- Job: outboard half of a robot's geared wheel hub. It closes the gear space and carries the tyre.
- Datum: the ring gear's outer face; distances run outward.
- Ring gear, 101.95 mm outside, from -8 to 0. Beyond it lies the inboard hub half, with the same outside diameter to -21 and a narrower nose to -29. Both are centred in this part, which ends at -14.
- Six M3 screws on a 95 mm circle clamp all three; their heads must be flush. A 3 mm dowel stands 3 mm out of the gear on that circle, 30° from a screw.
- The tyre's ring, 106 mm bore, slides on from outside as far as -14. Its flange bears at 8 and takes three M4 screws on the same 95 mm circle.
- Bearing 10 x 19 x 5 mm, from 6 to 11; its outer ring turns with the wheel. The hub's other bearing sits in the inboard half, from -24 to -17.
- A fixed cap, 80 mm across, ends at 5; its 10 mm stub runs on through the bearing to 10.8.
- Planet gears reach 44 mm from the axis and end at 0.
- Grease inside. Tyre load 40 N at -3, wheel torque 5.4 N m peak. 3,000 a year.

The gear runs true only if its pilot and the outer bearing share an axis. I turn the rim from 6061 and bore both in one chucking: 102 mm for the gear, and a press seat of at least 18.972 mm for the bearing, whose outer ring turns.

The outside is 105.95 mm, so the tyre ring slides on by hand. About 2 mm of wall remains over the gear, which backs it up.

The centre is closed, so grease needs no second seal and a tyre change never opens the gears. The web starts 1 mm outside the fixed cap. It is 2 mm thick near the edge, since the bearing takes only part of the 40 N, and thickens toward the bearing.

The screw flange is 8 mm thick. That takes the countersunk M3 heads and full M4 threads for the tyre ring. The dowel's hole is 3.1 mm, so it lines the parts up without binding.

The part in CadQuery (millimetres):

```python
"""Wheel rim. z points outward along the axle; the brief's datum, the ring gear's outer face, lies at z = 34."""

import math
import cadquery as cq

CLEAR = {3: 3.4, 4: 4.5, 5: 5.5, 8: 9}
SINK = {3: 6.72, 4: 8.96}  # heads to ISO 10642
TYRE_W = 22
TYRE_MID = 31
MODULE = 0.8
SUN_Z = 18
PLANET_Z = 45
ORBIT = MODULE * (SUN_Z + PLANET_Z) / 2
GEAR_AT, GEAR_W = 26, 8
GEAR_END = GEAR_AT + GEAR_W
RELIEF_R, RELIEF = ORBIT + MODULE * (PLANET_Z + 4) / 2, 1  # the rim stands clear of the planet gears' teeth
CAGE_D = 80
SMALL = (10, 19, 5)
SMALL_AT = 40
LEAD_IN = 0.5
RIM_TIGHT = 0.028
RIM_SEAT = SMALL[1] - RIM_TIGHT
RING_D = 102
RING_BOLTS = 47.5
RING_PLAY = 0.05
CLOCK_SLIP = 3.1
CLOCK_TURN = 30
CLOCK_DEEP = 5
RIM_AT, RIM_END = TYRE_MID - TYRE_W / 2, TYRE_MID + TYRE_W / 2
BAND_BORE = 106
RIM_D = BAND_BORE - RING_PLAY


def polar(radius, angle):
    return radius * math.cos(math.radians(angle)), radius * math.sin(math.radians(angle))


def turned(profile):
    """A profile of (radius, height) about z."""
    return cq.Workplane("XZ").polyline(profile).close().revolve(360, (0, 0), (0, 1))


def blind(d, depth):
    """A drilled hole down from z = 0, with the point of its drill."""
    return turned([(0, 0), (d / 2, 0), (d / 2, -depth), (0, -depth - 0.3 * d)])


WHEEL_BOLTS = [polar(RING_BOLTS, 60 * k) for k in range(6)]
TYRE_BOLTS = [polar(RING_BOLTS, CLOCK_TURN + 60 + 120 * k) for k in range(3)]
CLOCK_AT = polar(RING_BOLTS, CLOCK_TURN)
RIM_OUT = [(12, SMALL_AT + SMALL[2] + 3), (18, SMALL_AT + SMALL[2]), (36, RIM_END), (RIM_D / 2 - LEAD_IN, RIM_END), (RIM_D / 2, RIM_END - LEAD_IN), (RIM_D / 2, RIM_AT)]
RIM_IN = [(RING_D / 2 + LEAD_IN, RIM_AT), (RING_D / 2, RIM_AT + LEAD_IN), (RING_D / 2, GEAR_END), (RELIEF_R, GEAR_END), (RELIEF_R, GEAR_END + RELIEF), (CAGE_D / 2 + 3.5, GEAR_END + RELIEF),
          (CAGE_D / 2 + 3.5, SMALL_AT), (SMALL[1] / 2 + 0.4, SMALL_AT), (RIM_SEAT / 2, SMALL_AT + 0.4), (RIM_SEAT / 2, SMALL_AT + SMALL[2]), (SMALL[1] / 2 - 1.5, SMALL_AT + SMALL[2]),
          (SMALL[1] / 2 - 1.5, SMALL_AT + SMALL[2] + 1)]

blank = turned([(0, RIM_OUT[0][1]), *RIM_OUT, *RIM_IN, (0, RIM_IN[-1][1])])
pin = blind(CLOCK_SLIP, CLOCK_DEEP).rotate((0, 0, 0), (1, 0, 0), 180).translate((*CLOCK_AT, GEAR_END))

result = (
    blank.copyWorkplane(cq.Workplane("XY", origin=(0, 0, RIM_END)))
    .pushPoints(WHEEL_BOLTS)
    .cskHole(CLEAR[3], SINK[3], 90, depth=RIM_END - GEAR_END)
    .pushPoints(TYRE_BOLTS)
    .hole(4, RIM_END - GEAR_END)
    .cut(pin)
)
```
